This frame closes the front of a drone's battery bay and holds the front end of the battery tray. Sizes are from the fuselage's centre line and its horizontal seam. The shell inside is 144 mm wide here, and reaches 68 mm above the seam and 54 mm below. A longeron 9.4 mm wide and 3 mm thick runs along the seam on each side. The tray's tab, 24 x 3 mm, arrives 47.5 mm below the seam; the 4 kg pack at 3.8 g puts 75 N on it. A 6 mm pitot tube passes 35 mm below the seam. Its 5 g sensor, 20 x 16 mm, sits on the front face, 26 mm to the right and 16 mm down, and its lead goes aft. Build 100 a year.

It's a flat frame with many slots, so I laser-cut it from 3 mm birch plywood, which bonds well and needs no tool. The outline follows the shell with 0.15 mm for glue at the front edge. The shell widens aft and the laser cuts square, so at the rear edge the gap grows to about 0.8 mm at the bottom and 1.3 mm at the sides. Thickened epoxy has to fill this wedge; a thin glue would run out of it.

Notches 10 mm deep and 3.3 mm high take the longerons, and a slot of 24.3 x 3.3 mm takes the tray's tab. These locate the parts while the glue sets. Under the tab's slot about 4 mm of wood remain. As a beam of 24 mm with fixed ends it sees 75 x 24 / 12 = 150 N mm, about 17 MPa, and the shell bonded beneath it helps.

A window of 84 x 54 mm with 22 mm corners saves mass and gives reach to the hoses in the nose. The pitot tube is glued into a hole of 6.15 mm. A second such hole, 52 mm to the right, lets the sensor's lead through beside its body.

The part in build123d (millimetres):

```python
"""Nose bulkhead, drawn lying flat: from the centre line and the seam, X runs to the right, Y up and Z aft."""

import math
from bisect import bisect
from functools import cache
from itertools import accumulate
from build123d import *

DRAFT = 1.5
FIT = 0.15  # bond line, or play between ground carbon tubes
PLAY = 0.3  # across a sintered or laser-cut seat
PLY = 3  # frames, ribs and webs
SIDES = (-1, 1)
HULL_WALL = 1.5
HULL_ROWS = ((422, 0, 0, 0, 2.1, 2.1), (385, 48, 46, 38, 2.1, 2.1), (330, 76, 72, 57, 2.1, 2.1), (250, 95, 91, 67, 2.1, 2.1),
             (150, 101, 101, 75, 2.1, 2.1), (50, 101, 103, 82, 2.1, 2.1), (-60, 98, 98, 88, 2.1, 2.1), (-160, 91, 89, 87, 2.1, 2.1),
             (-270, 78, 78, 76, 2.1, 2.1), (-360, 64, 67, 63, 2.1, 2.1), (-470, 48, 54, 48, 2.1, 2.1), (-570, 37, 43, 36, 2.1, 2),
             (-680, 29, 33, 29, 2, 2), (-800, 24, 24, 24, 2, 2))
PITOT_Z = -35
PITOT_D = 6
BULKHEADS = (335, 84, -135, -396)
LONGERON_WIDTH = 10
TAB = 24
BATTERY_FLOOR = -46
BATTERY_PLUG, BATTERY_PLUG_Z = (40, 18, 20), 83
BOX_SIDE_X, BOX_SIDE_Z = 52, (10, 70)
RAIL, RAIL_X, RAIL_Z = (10, 5), 43, 24
STANDOFF_HEIGHT = 8
TRAY_Z = -9
AIRSPEED_AT = (26, -16)
AIRSPEED_WAY = 52
UPRIGHT = Plane.XZ.location  # a flat piece that stands across the fuselage


def eased(rows, at):
    """The row at a place between the given ones, on curves that pass through them and never overshoot."""
    steps = [b[0] - a[0] for a, b in zip(rows, rows[1:])]
    rates = [[(v - u) / h for u, v in zip(a[1:], b[1:])] for a, b, h in zip(rows, rows[1:], steps)]
    slopes = [rates[0], *([2 * p * q / (p + q) if p * q > 0 else 0 for p, q in zip(a, b)] for a, b in zip(rates, rates[1:])), rates[-1]]
    k = min(max(bisect([r[0] for r in rows], at) - 1, 0), len(steps) - 1)
    t, h = (at - rows[k][0]) / steps[k], steps[k]
    return [(1 + 2 * t) * (1 - t) ** 2 * a + t * (1 - t) ** 2 * h * p + t * t * (3 - 2 * t) * b + t * t * (t - 1) * h * q
            for a, b, p, q in zip(rows[k][1:], rows[k + 1][1:], slopes[k], slopes[k + 1])]


def girth(rows, y, inset=0, lead=0):
    """Half width, height above and depth below the parting of a round-nosed body, inset under its skin and lead behind y; then its fullness."""
    nose = rows[0][0]
    along = [(math.sqrt(nose - r[0]), *r[1:]) for r in rows]
    here, aft = eased(along, math.sqrt(nose - y)), eased(along, math.sqrt(nose - y + 0.01))
    slopes = [(b - a) / 0.01 for a, b in zip(here[:3], aft)]
    return [v + s * lead - inset * math.hypot(1, s) for v, s in zip(here, slopes)] + here[3:]


def arch(y, half, high, power):
    """Half a section across Y: a full ellipse that leans in from the parting by the draft."""
    lean, turns = math.tan(math.radians(DRAFT)) * abs(high), [k * math.pi / 200 for k in range(201)]
    rise = [math.sin(t) ** (2 / power) if 0 < k < 200 else 0 for k, t in enumerate(turns)]
    fine = [Vector((half - lean * r) * math.copysign(abs(math.cos(t)) ** (2 / power), math.cos(t)), y, high * r) for t, r in zip(turns, rise)]
    run = [0, *accumulate((b - a).length for a, b in zip(fine, fine[1:]))]
    spots = [(bisect(run, s := run[-1] * k / 12) - 1, s) for k in range(1, 12)]
    points = [fine[0], *(fine[i] + (fine[i + 1] - fine[i]) * ((s - run[i]) / (run[i + 1] - run[i])) for i, s in spots), fine[-1]]
    ways = [Vector(-lean, 0, way * high).normalized() * (run[-1] / 12) for way in (1, -1)]
    return Edge.make_spline(points, ways, parameters=list(range(13)), scale=False)


def ring(y, half, above, below, upper, lower, side=0, past=0):
    """A whole section, or its upper (1) or lower (-1) half on a skirt that reaches past the parting."""
    top, bottom = arch(y, half, above, upper), arch(y, half, -below, lower)
    if not side:
        return Wire([top, bottom])
    skirt = [(-half, y, 0), (-half - 0.1, y, -side * past), (half + 0.1, y, -side * past), (half, y, 0)]
    return Wire([top if side > 0 else bottom, *(Edge.make_line(a, b) for a, b in zip(skirt, skirt[1:]))])


LINING = HULL_WALL + FIT  # what is bonded inside the shell lies this far under its face
SPREADER_Z = TRAY_Z + STANDOFF_HEIGHT


@cache
def make_bulkhead(k):
    """Notched for the longerons and slotted for what stands on it"""
    slim = min((girth(HULL_ROWS, BULKHEADS[k] + way * PLY / 2, LINING) for way in SIDES), key=lambda sizes: sum(sizes[:3]))
    slot, box_z = PLY + PLAY, sum(BOX_SIDE_Z) / 2
    battery_tab, tray_tab = (0, BATTERY_FLOOR - PLY / 2, TAB + PLAY, slot, 0), (0, TRAY_Z - PLY / 2, TAB + PLAY, slot, 0)
    box = [cut for side in SIDES for cut in ((side * BOX_SIDE_X, box_z, slot, TAB + PLAY, 0), (side * RAIL_X, RAIL_Z + RAIL[1] / 2, RAIL[0] + PLAY, RAIL[1] + PLAY, 0))]
    cuts = [[battery_tab, (0, 22, 84, 54, 22)],
            [battery_tab, *box, *((side * 47, -11, 46, 52, 16) for side in SIDES), (0, 52, 76, 28, 12), (0, BATTERY_PLUG_Z, BATTERY_PLUG[0] + PLAY, BATTERY_PLUG[1] + PLAY, 0)],
            [tray_tab, *box, (0, -44, 104, 50, 24), (0, 56, 76, 38, 16), (0, 9, 120, 16, 7)],
            [tray_tab, (0, SPREADER_Z + 23 - FIT, 60, 46, 6), (0, -33, 52, 24, 11)]][k]
    with BuildPart() as bulkhead:
        with BuildSketch():
            add(Face(ring(0, *slim)).moved(UPRIGHT.inverse()))
            with Locations(*((side * slim[0], 0) for side in SIDES)):
                Rectangle(2 * (LONGERON_WIDTH + FIT), slot, mode=Mode.SUBTRACT)
            for x, z, width, height, r in cuts:
                with Locations((x, z)):
                    RectangleRounded(width, height, r, mode=Mode.SUBTRACT) if r else Rectangle(width, height, mode=Mode.SUBTRACT)
            if k == 0:
                with Locations((0, PITOT_Z), (AIRSPEED_WAY, AIRSPEED_AT[1])):
                    Circle((PITOT_D + FIT) / 2, mode=Mode.SUBTRACT)
        extrude(amount=PLY / 2, both=True)
    return bulkhead.part


result = make_bulkhead(0)
```
